A survey drone's arm, a 26 mm carbon tube with a 3.1 mm hole in its top, 25 mm from the end, folds down 80 degrees at its root, and this part joins the tube to the hinge. From the tube's axis at the joint face, x outward and z up, the fixed bracket's face is at x = 0 and its underside, which must stop the fold, at z = −14.5; a 5 mm pin crosses at z = −20.5 in flanged bushes (7 mm outside, flange 11 x 1) between cheeks 12.2 mm apart, and a latch lever pivoting at (−4, 22) drops a 4 mm pin at (11, 22), between cheeks 11.8 mm apart; when shut, the lever rests on this part with the underside of its web at z = 27.5. Flight presses the joint shut with 18.9 N m, landing opens it with about 6 N m, an 8.5 mm bundle of leads slides through a nylon liner in this part's mouth (17 mm bore, 21 mm outside, flange 23 x 0.6), and 1,800 a year are needed for outdoor use.

Landing shock pulls on the latch with 6 N m over 42.5 mm, about 140 N. A set screw through a lug on top takes up the play. It meets the latch pin level with the lever's own pivot, so this force cannot lift the lever. A ramp on the lug raises the pin as the arm comes up.

I mill the part from 6061-T6 bar, which needs no dies. The lug is 9.6 mm wide, to pass between the lever's cheeks. The hinge eye is 10 mm wide, and with two 1 mm bush flanges it fills 12 of the 12.2 mm.

The tube sits 34 mm deep in a 26.05 mm bore. A 1 mm slit and an M3 pinch screw close the bore on it, and a second M3 screw from above stops it turning. The wall is 2.5 mm near the joint and 1.5 mm beyond. A flat on the heel meets the bracket's underside at 80 degrees. The leads pass a 21 mm bore, sunk 0.8 mm at the joint face for the liner's flange; the liner leaves them 17 mm.

The part in FreeCAD (millimetres):

```python
"""Arm socket."""

import math
import FreeCAD as App
import Part
from FreeCAD import Vector

CLEAR = {2: 2.2, 2.5: 2.9, 3: 3.4, 4: 4.5}  # clearance holes
CLAMP_PLAY = 0.05  # a split bore is this much wider than its tube
SLIT = 1
LEAD_IN = 0.4
BLEND = 5.5  # inside corners of deep milled outlines
CORNER = 3.2  # inside corners of shallow ones
TUBE_D = 26
BARREL_R, HINGE_BORE = 14.5, 21
PIVOT_Z = -20.5
LUG_R = 5.5
FOLD = 80
BUSH_D = 7
BUSH_FLANGE = 11
LUG_W = 10
FORK_W = 19.8
FORK_PLATE_W = 43
LINER_SEAT = (23.2, 0.8)
SOCKET_L, SOCKET_RING_R, SOCKET_RING_L, SOCKET_FLOOR = 39, 15.5, 14, 5
SOCKET_RIB_W, SOCKET_RIB_Z = 9.6, 17
HEEL_R = 13
HEEL_LAND = 3
HEEL_TIP = 2
EAR_X, EAR_L, EAR_Z, PINCH_X, PINCH_Z = 33, 10, -22.5, 33.5, -18.5
EAR_ROUND = 2
LOCK_SCREW_X = 30
SAW_D = 50
LATCH_AT = (-4, 22)
CATCH_R = 15
CATCH_LUG_R = 12.85
CATCH_RAMP = 6
LEVER_TOP = 8.5
LEVER_WEB = 3
SPOT_D = 6
DOWN = (0, 0, -1)


def polar(radius, degrees, centre=(0, 0)):
    return centre[0] + radius * math.cos(math.radians(degrees)), centre[1] + radius * math.sin(math.radians(degrees))


def hole(at, along, diameter, depth):
    return Part.makeCylinder(diameter / 2, depth, Vector(*at), Vector(*along))


def lead_in(at, along, diameter, size=LEAD_IN):
    return Part.makeCone(diameter / 2 + size, diameter / 2 - size / 2, 1.5 * size, Vector(*at), Vector(*along))


def outline(start, *steps):
    """A face in XY. Each step is the end of a line, or the end and the centre of an arc."""
    edges = []
    here = Vector(start[0], start[1], 0)
    for step in steps + (start,):
        if isinstance(step[0], tuple):
            there, centre = [Vector(p[0], p[1], 0) for p in step]
            outward = (here + there) * 0.5 - centre
            outward.normalize()
            middle = centre + outward * here.distanceToPoint(centre)
            edges.append(Part.Arc(here, middle, there).toShape())
        else:
            there = Vector(step[0], step[1], 0)
            edges.append(Part.LineSegment(here, there).toShape())
        here = there
    return Part.Face(Part.Wire(edges))


def tangent(point, centre, radius, side):
    """Where a line from the point touches the circle."""
    dx, dy = point[0] - centre[0], point[1] - centre[1]
    return polar(radius, math.degrees(math.atan2(dy, dx) + side * math.acos(radius / math.hypot(dx, dy))), centre)


def front(radius, top, bottom):
    """The round barrel with a rib above and a lug below, blended together."""
    rib, lug = SOCKET_RIB_W / 2, LUG_W / 2
    rx, lx = rib + BLEND, lug + BLEND  # centres of the blends
    rz = math.sqrt((radius + BLEND) ** 2 - rx ** 2)
    lz = -math.sqrt((radius + BLEND) ** 2 - lx ** 2)
    k = radius / (radius + BLEND)
    return outline(
        (rib, top),
        (-rib, top),
        (-rib, rz),
        ((-k * rx, k * rz), (-rx, rz)),
        ((-k * lx, k * lz), (0, 0)),
        ((-lug, lz), (-lx, lz)),
        (-lug, bottom),
        (lug, bottom),
        (lug, lz),
        ((k * lx, k * lz), (lx, lz)),
        ((k * rx, k * rz), (0, 0)),
        ((rib, rz), (rx, rz)),
    )


PIVOT = (0, PIVOT_Z)
HEEL = polar(HEEL_R, 180 + FOLD - math.degrees(math.asin((-BARREL_R - PIVOT_Z) / HEEL_R)), PIVOT)
SOCKET_SAW = (SOCKET_L - 2, -TUBE_D / 2 + 5 - SAW_D / 2)  # middle of the slitting saw at the end of its cut

lx, lz = LATCH_AT
lug_top = lz + LEVER_TOP - LEVER_WEB
gusset = (SOCKET_RING_L + 2, -SOCKET_RING_R)
land, tip = polar(HEEL_LAND, FOLD, HEEL), polar(HEEL_TIP, FOLD - 90, HEEL)
ear = EAR_X - EAR_L / 2

# the catch pin climbs this lug's ramp and drops behind it
lug_end = lx + math.sqrt(CATCH_LUG_R ** 2 - (lug_top - lz) ** 2)
blend_z = SOCKET_RIB_Z + CORNER
blend_x = lx + math.sqrt((CATCH_LUG_R + CORNER) ** 2 - (blend_z - lz) ** 2)
k = CATCH_LUG_R / (CATCH_LUG_R + CORNER)
lug_foot = (lx + k * (blend_x - lx), lz + k * (blend_z - lz))

view = outline(
    (0, SOCKET_RIB_Z),
    (0, PIVOT_Z + LUG_R),
    (tangent(land, PIVOT, LUG_R, -1), PIVOT),
    land,
    HEEL,
    tip,
    tangent(tip, PIVOT, LUG_R, 1),
    (tangent(gusset, PIVOT, LUG_R, -1), PIVOT),
    gusset,
    (ear - CORNER, -SOCKET_RING_R),
    ((ear, -SOCKET_RING_R - CORNER), (ear - CORNER, -SOCKET_RING_R - CORNER)),
    (ear, EAR_Z + EAR_ROUND),
    ((ear + EAR_ROUND, EAR_Z), (ear + EAR_ROUND, EAR_Z + EAR_ROUND)),
    (SOCKET_L - EAR_ROUND, EAR_Z),
    ((SOCKET_L, EAR_Z + EAR_ROUND), (SOCKET_L - EAR_ROUND, EAR_Z + EAR_ROUND)),
    (SOCKET_L, SOCKET_RIB_Z),
    (blend_x, SOCKET_RIB_Z),
    (lug_foot, (blend_x, blend_z)),
    ((lug_end, lug_top), LATCH_AT),
    (CATCH_RAMP, lug_top),
)
side = view.extrude(Vector(0, 0, 2 * FORK_PLATE_W))
side.Placement = App.Placement(Vector(0, FORK_PLATE_W, 0), App.Rotation(Vector(1, 0, 0), 90))

lengths = []
for radius, start, end in ((SOCKET_RING_R, -HEEL_R, SOCKET_RING_L), (BARREL_R, SOCKET_RING_L, SOCKET_L)):
    length = front(radius, lug_top + 1, PIVOT_Z - HEEL_R).extrude(Vector(0, 0, end - start))
    # x of the outline along Y, y along Z
    length.Placement = App.Placement(Vector(start, 0, 0), App.Rotation(Vector(1, 1, 1), 120))
    lengths.append(length)
socket = lengths[0].fuse(lengths[1]).removeSplitter()
socket = socket.common(side)

cuts = []
for s in (-1, 1):
    cuts.append(hole((0, s * LUG_W / 2, PIVOT_Z), (0, s, 0), BUSH_FLANGE + 1.5, FORK_W))  # seats for the bushes' flanges
    cuts.append(lead_in((0, s * LUG_W / 2, PIVOT_Z), (0, -s, 0), BUSH_D, 0.3))
cuts += [
    hole((0, -LUG_W, PIVOT_Z), (0, 1, 0), BUSH_D, 2 * LUG_W),
    hole((0, 0, 0), (1, 0, 0), HINGE_BORE, SOCKET_L),
    hole((0, 0, 0), (1, 0, 0), *LINER_SEAT),
    hole((0, 0, lz), (1, 0, 0), 4, CATCH_R),
    hole((SOCKET_FLOOR, 0, 0), (1, 0, 0), TUBE_D + CLAMP_PLAY, SOCKET_L),
    lead_in((SOCKET_L, 0, 0), (-1, 0, 0), TUBE_D + CLAMP_PLAY),
    hole((SOCKET_SAW[0], -SLIT / 2, SOCKET_SAW[1]), (0, 1, 0), SAW_D, SLIT),
    hole((PINCH_X, 0, PINCH_Z), (0, -1, 0), CLEAR[3], FORK_W),
    hole((PINCH_X, -LUG_W / 2, PINCH_Z), (0, -1, 0), SPOT_D, FORK_W),
    hole((PINCH_X, 0, PINCH_Z), (0, 1, 0), 3, FORK_W),
    hole((LOCK_SCREW_X, 0, SOCKET_RIB_Z), DOWN, 3, SOCKET_RIB_Z - TUBE_D / 2 + 1),
]
for tool in cuts:
    socket = socket.cut(tool)

result = socket.removeSplitter()
Part.show(result)
```
